Staff who fit a knee brace read and set its range on this cover, which lies on the hinge's flat outer plate. With the knee axis at the centre and angles counted from rearward toward upward, 4 mm stop pins can stand at radius 31 mm every 10° from 223° to 423°, held by the metal plates. One pin ends the knee's straightening, at 10° past straight when it stands at 223°; the other ends its bending, at 120° when it stands at 423°; each hole shifts that end by 10°. Each pin has an 11 mm square button that rests on the cover and hooks round the plate's 35 mm rim with a barb reaching in to radius 34.3. An M4 button-head screw comes in on the axis, the plate has an M2.5 thread 3 mm ahead of the axis and 8 mm above it, and another screw head 7.6 mm across stands 21 mm ahead and 10 mm above; handling is by finger only, indoors, and five are wanted a year.

Fingers are the only load, and five covers a year don't pay for a mould, so I print it in PA12 with the scale facing up.

The scale is a 1.5 mm thick sector from 205° to 435°. That covers every pin place and leaves the upper front open, where the other screw head stands. Its outer radius is 34.2 mm, so a button's barb passes the edge with 0.1 mm to spare.

There are 21 holes of 4.4 mm for the 4 mm pins. The play is deliberate: the metal plates should take the stop's load, not the plastic. Grooves 1 mm wide and 0.6 mm deep stand in line with the holes, one to each; one more before the first would have no hole, and a count begun there would be 10° out. Grooves alone can't be read safely, since they are all alike and the two stops count from different zeros, at 233° and 303°. So figures 3 mm high and 0.6 mm deep are sunk between the cap and the grooves: 0 and 30 at 233° and 263° for straightening, and 30, 60 and 90 at 333°, 363° and 393° for bending. An E for extension at 248° and an F for flexion at 348°, sunk in the same size, tell the two rows apart: a pin meant to stop straightening at 30° but put in at the other 30 would stop bending and leave straightening free. All are drawn in strokes 0.5 mm wide and stand with their feet toward the grooves, so each row reads in order.

The middle is a round cap, 32 mm across and 3 mm thick, which gives the M4 screw something solid to clamp. The M2.5 screw beside it keeps the dial from turning, and its head sits in a 0.5 mm recess. The play in its 2.9 mm hole alone would let the pin holes shift by 0.7 mm, against 0.2 mm round a pin, so both stop pins go in before the two screws are tightened.

CAD program (FreeCAD, mm):

```python
"""Dial."""

import math
import FreeCAD as App
import Part
from FreeCAD import Vector

CLEARANCE = {2: 2.4, 2.5: 2.9, 3: 3.4, 4: 4.5, 5: 5.5}
DIAL_R = 35
INDEX_R = 31
INDEX_STEP = 10
STOP_ANGLES = (223, 423)
STOP_PIN_D = 4
HOOK_BARB = 0.7
SCALE_ARC = (STOP_ANGLES[0] - 18, STOP_ANGLES[1] + 12)
CAP_R, CAP_T, CAP_SCREW, SCALE_T, TICK = 16, 3, (-3, 8), 1.5, (21, 27, 1)
CAP_SINK = 0.5
MARKS = {233: "0", 248: "E", 263: "30", 333: "30", 348: "F", 363: "60", 393: "90"}  # degrees at which extension (E) and flexion (F) end
MARK_PITCH, MARK_LINE = 2.7, 0.5
STROKES = {  # middle lines, for signs 3 high and 2 wide; the 3 is slanted, so that upside down it isn't an E
    "0": [[(-0.75, -1.25), (0.75, -1.25), (0.75, 1.25), (-0.75, 1.25), (-0.75, -1.25)]],
    "3": [[(-0.75, 1.25), (0.75, 1.25), (0, 0.3), (0.75, -0.4), (0.25, -1.25), (-0.75, -1.25)]],
    "6": [[(0.5, 1.25), (-0.75, 0), (-0.75, -1.25), (0.75, -1.25), (0.75, 0), (-0.75, 0)]],
    "9": [[(-0.5, -1.25), (0.75, 0), (0.75, 1.25), (-0.75, 1.25), (-0.75, 0), (0.75, 0)]],
    "E": [[(0.75, 1.25), (-0.75, 1.25), (-0.75, -1.25), (0.75, -1.25)], [(-0.6, 0), (0.5, 0)]],
    "F": [[(0.75, 1.25), (-0.75, 1.25), (-0.75, -1.25)], [(-0.6, 0), (0.5, 0)]]}
Z = Vector(0, 0, 1)


def polar(r, angle):
    return r * math.cos(math.radians(angle)), r * math.sin(math.radians(angle))


INDEX_HOLES = [polar(INDEX_R, a) for a in range(STOP_ANGLES[0], STOP_ANGLES[1] + 1, INDEX_STEP)]


def disc(d, z0, z1, at=(0, 0)):
    return Part.makeCylinder(d / 2, z1 - z0, Vector(at[0], at[1], z0))


def slot(a, b, width, height):
    """A round-ended bar with its middle line from a to b."""
    along = (b - a).normalize() * (width / 2)
    side = Vector(-along.y, along.x, 0)
    outline = Part.Wire([
        Part.LineSegment(a - side, b - side).toShape(),
        Part.Arc(b - side, b + along, b + side).toShape(),
        Part.LineSegment(b + side, a + side).toShape(),
        Part.Arc(a + side, a - along, a - side).toShape()])
    return Part.Face(outline).extrude(Vector(0, 0, height))


def mark(signs, height):
    """Figures or a letter, drawn in strokes, so that no font is needed."""
    slots = []
    for k, sign in enumerate(signs):
        x = (k - (len(signs) - 1) / 2) * MARK_PITCH
        for line in STROKES[sign]:
            for a, b in zip(line, line[1:]):
                slots.append(slot(Vector(x + a[0], a[1], 0), Vector(x + b[0], b[1], 0), MARK_LINE, height))
    return slots[0].multiFuse(slots[1:]).removeSplitter()


inner, outer, width = TICK

scale = Part.makeCylinder(DIAL_R - HOOK_BARB - 0.1, SCALE_T, Vector(0, 0, 0), Z, SCALE_ARC[1] - SCALE_ARC[0])
corners = [e for e in scale.Edges
           if abs(e.CenterOfMass.z - SCALE_T / 2) < 1e-4 and math.hypot(e.CenterOfMass.x, e.CenterOfMass.y) > CAP_R]
scale = scale.makeFillet(1, corners)
scale.rotate(Vector(0, 0, 0), Z, SCALE_ARC[0])

cap = disc(2 * CAP_R, 0, CAP_T)
cap = cap.makeChamfer(0.8, [e for e in cap.Edges if e.CenterOfMass.z > CAP_T - 1e-4])
dial = scale.fuse(cap).removeSplitter()

dial = dial.cut(disc(2 * CAP_R - 5, CAP_T - 0.6, CAP_T).cut(disc(2 * CAP_R - 8, CAP_T - 0.6, CAP_T)))

for angle in range(STOP_ANGLES[0], STOP_ANGLES[1] + 1, INDEX_STEP):
    tick = Part.makeBox(outer - inner, width, 0.6, Vector(inner, -width / 2, SCALE_T - 0.6))
    tick.rotate(Vector(0, 0, 0), Z, angle)
    dial = dial.cut(tick)

for angle, signs in MARKS.items():  # midway between cap and grooves, with their feet outward
    x, y = polar((CAP_R + inner) / 2, angle)
    place = App.Placement(Vector(x, y, SCALE_T - 0.6), App.Rotation(Z, angle + 90))
    dial = dial.cut(mark(signs, 0.6).transformed(place.toMatrix()))

dial = dial.cut(disc(CLEARANCE[4], 0, CAP_T))
dial = dial.cut(disc(CLEARANCE[2.5], 0, CAP_T, CAP_SCREW))
dial = dial.cut(disc(5.2, CAP_T - CAP_SINK, CAP_T, CAP_SCREW))
for at in INDEX_HOLES:
    dial = dial.cut(disc(STOP_PIN_D + 0.4, 0, SCALE_T, at))

result = dial.removeSplitter()
Part.show(result)
```
